The controls for lifting, gripping and letting go on a vacuum lifter sit on this housing. Its datum is the centre of a 40 mm square arm's end, from which a 25 mm bundle of hoses enters. It carries two lever valves with M20 necks and bodies 90 x 22 x 35 mm behind the panel, two 40 mm gauges with M10 necks, and a push button with an M16 neck. Letting go of a sheet uses one lever and the button together, and must take both hands. Separate side plates close the ends and carry the grips, 100 mm out from the arm's end; each may be pressed with 400 N. 200 are made a year.

One 3 mm sheet of S235, laser-cut and bent twice, gives back, panel and front. The panel slopes 14 degrees toward the operator so that the gauges can be read from above. The underside stays open for hoses and nuts.

The housing is 344 mm wide and 150 deep. The levers stand 138 mm each side of the middle, near the grips, with the gauges behind and between them, clear of the valve bodies. The button is in the front face on the opposite side from the vacuum lever, 276 mm across. That takes both hands: a large hand spans about 230 mm, and ISO 13851 asks for at least 260 mm clear between two such controls. Half of the 13 mm knob and half of the 14 mm button come off the 276, which leaves about 262 mm. This is what sets the width: a housing of 244 mm would hold the same valves and gauges, but with the levers and the button 88 mm from the middle their centres would be only 176 mm apart, 84 mm short of the 260, and one hand could work both. The back is 78 mm high and takes the weld to the arm; its 28 mm window lets the hoses through. Holes of 20.5, 16.5 and 10.5 mm clear the three necks.

The model, in build123d:

```python
"""Console."""

import math
from build123d import *

CONSOLE_L, CONSOLE_W, CONSOLE_TOP, CONSOLE_BOTTOM, CONSOLE_SLOPE = 150, 344, 44, -34, 14  # from the arm's end
SHEET_T, SHEET_R, HOSE_WINDOW = 3, 3, (28, 28, 6)
CONSOLE_FALL = math.tan(math.radians(CONSOLE_SLOPE))
PANEL_MID = CONSOLE_TOP - SHEET_T / 2 / math.cos(math.radians(CONSOLE_SLOPE))
CONSOLE_LINE = [  # middle of the sheet: back, panel, front
    (-SHEET_T / 2, CONSOLE_BOTTOM),
    (-SHEET_T / 2, PANEL_MID - SHEET_T / 2 * CONSOLE_FALL),
    (SHEET_T / 2 - CONSOLE_L, PANEL_MID - (CONSOLE_L - SHEET_T / 2) * CONSOLE_FALL),
    (SHEET_T / 2 - CONSOLE_L, CONSOLE_BOTTOM),
]
LEVER_X = -108
LEVER_Y = 138
LEVER_HOLE = 20.5
GAUGE_X = -29
GAUGE_Y = 48
GAUGE_HOLE = 10.5
BUTTON_Y = -138  # 276 from the vacuum lever, so that one hand can't work both
BUTTON_Z = -17
BUTTON_HOLE = 16.5
CUT = Mode.SUBTRACT
X = Vector(1, 0, 0)
Z = Vector(0, 0, 1)


def aim(at, way):
    """A place whose z points that way."""
    return Location(Plane(origin=at, z_dir=way))


def bent_section(line, thickness, radius, plane):
    """The edge of a sheet that is bent along this middle line, with this inside radius."""
    points = [Vector(*p) for p in line]
    ways = [(b - a).normalized() for a, b in zip(points, points[1:])]
    normals = [Z.cross(w) for w in (ways[0], *ways, ways[-1])]
    mitres = [(a + b) * (thickness / 2 / (1 + a.dot(b))) for a, b in zip(normals, normals[1:])]
    with BuildSketch(plane) as section:
        with BuildLine():
            Polyline(*[p - m for p, m in zip(points, mitres)], *[p + m for p, m in zip(points, mitres)][::-1], close=True)
        make_face()
        for k in range(1, len(ways)):
            inward = mitres[k] * math.copysign(1, ways[k - 1].cross(ways[k]).Z)
            fillet(section.vertices().sort_by_distance(points[k] + inward)[0], radius)
            fillet(section.vertices().sort_by_distance(points[k] - inward)[0], radius + thickness)
    return section.sketch


PANEL = Pos(0, 0, CONSOLE_TOP) * Rot(0, -CONSOLE_SLOPE, 0)  # the console's sloping face

with BuildPart() as console:
    extrude(bent_section(CONSOLE_LINE, SHEET_T, SHEET_R, Plane.XZ), CONSOLE_W / 2, both=True)
    with BuildSketch(Plane.YZ):
        RectangleRounded(*HOSE_WINDOW)
    extrude(amount=-SHEET_T, mode=CUT)
    with Locations(*[PANEL * Pos(LEVER_X, side * LEVER_Y) for side in (-1, 1)]):
        Hole(LEVER_HOLE / 2, 2 * SHEET_T)
    with Locations(*[PANEL * Pos(GAUGE_X, side * GAUGE_Y) for side in (-1, 1)]):
        Hole(GAUGE_HOLE / 2, 2 * SHEET_T)
    with Locations(aim((-CONSOLE_L, BUTTON_Y, BUTTON_Z), -X)):
        Hole(BUTTON_HOLE / 2, 2 * SHEET_T)

result = console.part
```
